At the robot's wrist a drive rolls the hand. Between its output and the hand sits the piece I'd like from you; it serves both arms.

Zero is the output face, distances run toward the hand. The output has a 24 recess 3 deep, six M6 threads 13 deep on a 40 circle, and a 5 mm pin, 4 proud, on that circle midway between two threads. The drive's fixed sleeve surrounds you as far as 13, with a bore of 61. At 60 lies the plate of the rider's handle. It has a 52 spigot 2.5 high, and on a 60 circle six M4 clearance holes, the first 30° from the handle, and two 4 mm reamed holes, these in line with the handle, 90° from the pin.

Two thin leads, 3 and 2 mm, arrive through the output's centre and must leave sideways at 41, 60° to one side of the handle on the left arm and to the other on the right.

Loads: 20 kg at 86, and 120 N m of twist if the handle is blocked. Twenty a year.

Everything here is round and centred, so it is a turned cup in 6061, with its holes drilled afterwards.

The neck is 54 across, which clears the sleeve's 61 bore. Past the sleeve it widens to 68 to make room for the 60 circle. The solid end is 30 thick, with a 24 pilot and six M6 clearance holes. Beyond it a bore of 52 runs to the hand's face: it takes the screw heads, lets the leads turn toward the side, and seats the handle's spigot.

The rim is 8 thick. It has six M4 threads, 13.5 deep, and two reamed holes for 4 mm dowels. Blocked at 120 N m, each dowel carries 120 / 0.060 = 2 kN, about 160 MPa in shear, so the screws need not hold by friction.

Two 9 mm side holes, 60° either way, make one piece fit both arms. The one in use gets a rubber bush.

The model, in build123d:

```python
"""Wrist end. z = 0 is the output face, and the hand lies toward -z; the handle points toward +x, and the output's pin is at +y."""

from math import cos, radians, sin, tan
from build123d import *

OUT_CIRCLE = 40
OUT_PILOT = 24
PILOT_H = 2.5
CABLE_BORE = 13
BUSH_D = 9
FIT = 0.04
DOWEL, DOWEL_PLAY = {4: 10, 6: 12}, 0.02    # pins ISO 2338 and their lengths; the holes are reamed
METRIC = {3: (0.5, 3.4, 6.5, 5.5, 2.5), 4: (0.7, 4.5, 7.5, 7, 3), 5: (0.8, 5.5, 9.5, 8.5, 4),
          6: (1, 6.6, 11, 10, 5), 8: (1.25, 9, 14, 13, 6), 10: (1.5, 11, 17, 16, 8)}
X, Y, Z = Vector(1, 0, 0), Vector(0, 1, 0), Vector(0, 0, 1)
HERE = Location()
CUT = Mode.SUBTRACT


def seat(at, axis, key=None, s=1):
    """A place whose z is the axis and whose y is the key; s = -1 gives it on the right side."""
    at, axis = Vector(at), Vector(axis)
    key = Vector(key) if key else (Y if abs(axis.Z) > 0.9 else Z)
    at, axis, key = (Vector(s * v.X, v.Y, v.Z) for v in (at, axis, key))
    return Plane(at, x_dir=key.cross(axis), z_dir=axis).location


def polar(r, angle, centre=(0, 0)):
    return centre[0] + r * cos(radians(angle)), centre[1] + r * sin(radians(angle))


def circle_of(place, d, count, z=0, start=0, flip=False):
    """Places on a bolt circle."""
    return [place * Pos(*polar(d / 2, start + 360 * k / count), z) * Rot(180 * flip, 0, 0) for k in range(count)]


def joined(corners):
    """A face from corners (start, middle, end), each an arc or a point, with lines between them."""
    edges = []
    for (a, m, b), following in zip(corners, corners[1:] + corners[:1]):
        if (a - b).length > 1e-6:
            edges.append(Edge.make_three_point_arc(a, m, b))
        if (b - following[0]).length > 1e-6:
            edges.append(Edge.make_line(b, following[0]))
    face = Face(Wire(edges))
    return face if face.normal_at().Z > 0 else -face


def outline(*points):
    """A polygon of (u, v) or (u, v, corner radius)."""
    corners = []
    for k, point in enumerate(points):
        here, r = Vector(point[:2]), point[2] if len(point) > 2 else 0
        back, on = ((Vector(points[i % len(points)][:2]) - here).normalized() for i in (k - 1, k + 1))
        half = radians(back.get_angle(on)) / 2
        middle = here + (back + on).normalized() * (r / sin(half) - r) if r else here
        corners.append((here + back * (r / tan(half)), middle, here + on * (r / tan(half))))
    return joined(corners)


def turned(profile, places=HERE, mode=Mode.ADD):
    """Revolves a profile of (r, z) or (r, z, corner radius) about the z of each place."""
    solid = Solid.revolve(Plane.XZ * outline(*profile), 360, Axis.Z)
    add([place * solid for place in (places if isinstance(places, list) else [places])], mode=mode)


def drill(places, *steps, lead=0, above=0):
    """A hole into the -z of each place, in steps (diameter, depth); above clears what stands over its mouth."""
    r, z = steps[0][0] / 2, -lead
    profile = [(0, 0), (r + lead, 0), (r, z)] if lead else [(0, above), (r, above)]
    for k, (d, depth) in enumerate(steps):
        profile += [(d / 2, z)] * (k > 0) + [(d / 2, -depth)]
        z = -depth
    turned(profile + [(0, z)], places, CUT)


def tap(places, m, depth, through=False):
    """A thread at its major diameter; a blind one is drilled three pitches deeper."""
    pitch = METRIC[m][0]
    drill(places, (m, depth), *([] if through else [(m - pitch, depth + 3 * pitch)]))


def screw_hole(places, m, grip, sunk=0):
    """A clearance hole under each screw head, and a counterbore over it."""
    _, clear, bore, *_ = METRIC[m]
    drill(places, *([(bore, 0)] if sunk else []), (clear, grip), above=sunk)


def dowel_holes(places, d, through=0):
    """Reamed holes for one half of each dowel; through is the thickness of a plate that they pierce."""
    drill(places, (d + DOWEL_PLAY, through or DOWEL[d] / 2 + 1))


def pilot(place, down=False):
    """The spigot that centres a link on a reducer's output."""
    r = (OUT_PILOT - FIT) / 2
    turned([(0, 0), (r, 0), (r, PILOT_H - 0.5), (r - 0.5, PILOT_H), (0, PILOT_H)], place * Rot(180 * down, 0, 0))


def output_screws(drive, grip):
    return circle_of(drive, OUT_CIRCLE, 6, -grip, flip=True)


def output_flange(drive, grip, depth, cable_way=True):
    """The face of a link on a reducer's output: pilot, six M6 holes, dowel hole and cable bore."""
    pilot(drive)
    screw_hole(output_screws(drive, grip), 6, grip, depth - grip)
    drill(drive * Pos(0, OUT_CIRCLE / 2), (5.1, 4.5))
    if cable_way:
        drill(drive * Pos(0, 0, PILOT_H), (CABLE_BORE, depth + PILOT_H))


def radial(r, z, angle):
    """A place on a drum's side that looks outward."""
    return Rot(0, 0, angle) * seat((r, 0, z), X)


WRIST_END_Z = -60
BALL_CIRCLE = 60
WRIST_R = 34
WRIST_BORE = 52
WRIST_OUTLET_Z = -41


def ball_screws(z):
    return circle_of(HERE, BALL_CIRCLE, 6, z, start=30, flip=True)


def wrist_dowels():
    """They take the handle's torque"""
    return circle_of(HERE, BALL_CIRCLE, 2, WRIST_END_Z, flip=True)


r, bore = WRIST_R, WRIST_BORE / 2
with BuildPart() as p:
    turned([(0, 0), (27, 0), (27, -22), (r - 2, -24), (r, -27), (r, WRIST_END_Z), (bore + 0.5, WRIST_END_Z), (bore, WRIST_END_Z + 0.5), (bore, -30), (0, -30)])
    output_flange(HERE, 30, 30)
    tap(ball_screws(WRIST_END_Z), 4, 13.5)
    dowel_holes(wrist_dowels(), 4)
    drill([radial(r, WRIST_OUTLET_Z, angle) for angle in (60, -60)], (BUSH_D, 9))

result = p.part
```
